A brush holder has to fit a robot's standard tool flange, ISO 9409-1-31.5-4-M5, and this part joins the two. Seen from the flange's face, it meets a 20 mm H7 recess 6 mm deep, four M5 threads 7.5 mm deep on a 31.5 mm circle, and a 5 mm pin on that circle, midway between two threads, which stands out 5 mm. On the other side comes a stem 20 mm square, drawn on by one M4 screw along the axis; its flats must lie at 45° to the pin's direction and must not turn. Holder and brush weigh under 0.6 kg, so they push with at most 18 N at 3 g. It is used indoors, with ink about. 200 a year.

The load is small; position is what counts, since the brush tip is far from the flange. I turn the adapter from 6061 bar, which stands splashes of ink without a coating.

A 19.96 mm spigot, 5 mm long, centres it in the recess without touching the bottom, and a reamed 5 mm hole fits the pin. The body is 50 mm across and 9 mm thick. The M5 heads are sunk 5.2 mm, which leaves 3.8 mm under them, and 10 mm screws then reach 6.2 mm into the flange.

One screw on the axis can't stop the stem from turning. A slot 20.1 mm wide and 1.5 mm deep does, milled at 45° to the pin. Two of the M5 heads lie in line with the slot, but outside the stem's 20 mm.

The M4 thread runs right through spigot and body, 12.5 mm long, so a long stem screw has plenty to hold.

The part in CadQuery (millimetres):

```python
"""Tool adapter. The flange's face lies at z = 88, its pin is on -x, and the stem comes from +z."""

import cadquery as cq

FLANGE_REACH = 88
CLEARANCE = 5.5  # M5, ISO 273, medium
COUNTERBORE = 10
EDGE = 0.4
PLAY = 0.04
FLANGE_RECESS = 20
FLANGE_RECESS_DEEP = 6
FLANGE_PCD = 31.5
FLANGE_DOWEL = 5
ADAPTER_END = 97
ADAPTER_D = 50
ADAPTER_START = FLANGE_REACH - FLANGE_RECESS_DEEP + 1
STEM = 20
STEM_SEAT = 1.5
HOLDER_TURN = -45

top = cq.Workplane("XY", origin=(0, 0, ADAPTER_END))
under = cq.Workplane(cq.Plane((0, 0, FLANGE_REACH), (1, 0, 0), (0, 0, -1)))

spigot = (
    cq.Workplane("XY", origin=(0, 0, ADAPTER_START))
    .circle((FLANGE_RECESS - PLAY) / 2)
    .extrude(FLANGE_REACH - ADAPTER_START)
    .faces("<Z")
    .edges()
    .chamfer(EDGE)
)

# the slot keeps the stem from turning
slot = (
    top.transformed(rotate=(0, 0, HOLDER_TURN))
    .rect(ADAPTER_D + 2, STEM + 0.1)
    .extrude(-STEM_SEAT)
)

adapter = (
    cq.Workplane("XY", origin=(0, 0, FLANGE_REACH))
    .circle(ADAPTER_D / 2)
    .extrude(ADAPTER_END - FLANGE_REACH)
    .edges("%CIRCLE")
    .chamfer(EDGE)
    .union(spigot)
    .cut(slot)
)

# screws to the flange
adapter = (
    adapter.copyWorkplane(top)
    .polarArray(FLANGE_PCD / 2, 45, 360, 4)
    .cboreHole(CLEARANCE, COUNTERBORE, 5.2)
)

# reamed hole for the flange's pin
adapter = (
    adapter.copyWorkplane(under)
    .pushPoints([(-FLANGE_PCD / 2, 0)])
    .cboreHole(FLANGE_DOWEL - 0.2, FLANGE_DOWEL, 5.5, 6.5)
)

# M4 tap through the middle
adapter = adapter.copyWorkplane(top).pushPoints([(0, 0)]).hole(4)

result = adapter
```
